Each end of a 13 kg capacitor unit needs a support for its terminal cover that also serves as a lifting grip.

Datum: centre line of the case's end wall, at the height of the cover flange's underside.
- The end wall is 1.52 mm steel, flat for 55 mm to each side.
- The cover's flange is 99 mm wide and lies 7 to 33 mm out from the wall. An M6 screw holds it, 21 mm out.
- The screw's nut, 10 mm square and 5 mm high, sits below and can't be held by hand.
- With the cover off, a fitter lifts the unit by two of these parts, one in each hand: 13 x 9.81 / 2 = 64 N each, at worst at the outer edge.
- The cover is earthed to the case through this part.
- A rating plate begins 61 mm below the datum.
- 1,200 a year, for indoor use.

A ledge and a handle can be one channel with its cheeks down. It is 2.66 mm DC01 steel, laser cut, folded, tumbled and painted. Steel can be welded to the case wall and takes a welded nut, which keeps the earth path in metal.

- The top reaches 34 mm from the wall, just past the flange. Its 6.6 mm hole is 21 mm out, for the M6 screw.
- It is 102 mm wide. That leaves 96.7 mm between the cheeks for four fingers.
- The cheeks make the part 30 mm deep at the wall. Lifting at the outer edge gives 64 x 34 = 2,200 Nmm, which over 30 mm is a push and pull of about 73 N. A flat plate would put that moment into the thin wall along a single line.
- The cheeks' outer lower corners are cut back by 12 mm.

The model, in CadQuery:

```python
"""Bracket, drawn upside down: the datum is the origin, the top is the face z = 0, and the cheeks rise from it."""

import cadquery as cq

M6_HOLE = 6.6
CASE_L = 252
BEND_R = 2.5  # all steel sheet
LUG_T, CHEEK_H, CHEEK_CUT = 2.66, 29, 12
BRACKET_W = 102
BRACKET_L = 34
SCREW_Y = 147


def make_lug(width, length):
    """A channel whose end y = 0 is welded to the case; width is taken between the middles of the cheeks' thickness."""
    out, up = (width + LUG_T) / 2, CHEEK_H + LUG_T / 2
    inner = out - LUG_T
    return (
        cq.Workplane("XZ")
        .polyline([
            (-out, 0), (out, 0), (out, up), (inner, up),
            (inner, LUG_T), (-inner, LUG_T), (-inner, up), (-out, up),
        ])
        .close()
        .extrude(length)
        .edges("|Y").edges(">>Z[1]").fillet(BEND_R)
        .edges("|Y").edges("<Z").fillet(BEND_R + LUG_T)
        .faces("<Y").edges(">Z").chamfer(CHEEK_CUT)
    )


result = (
    make_lug(BRACKET_W - LUG_T, BRACKET_L)
    .faces("<Z")
    .workplane(origin=(0, CASE_L / 2 - SCREW_Y, 0))
    .hole(M6_HOLE)
)
```
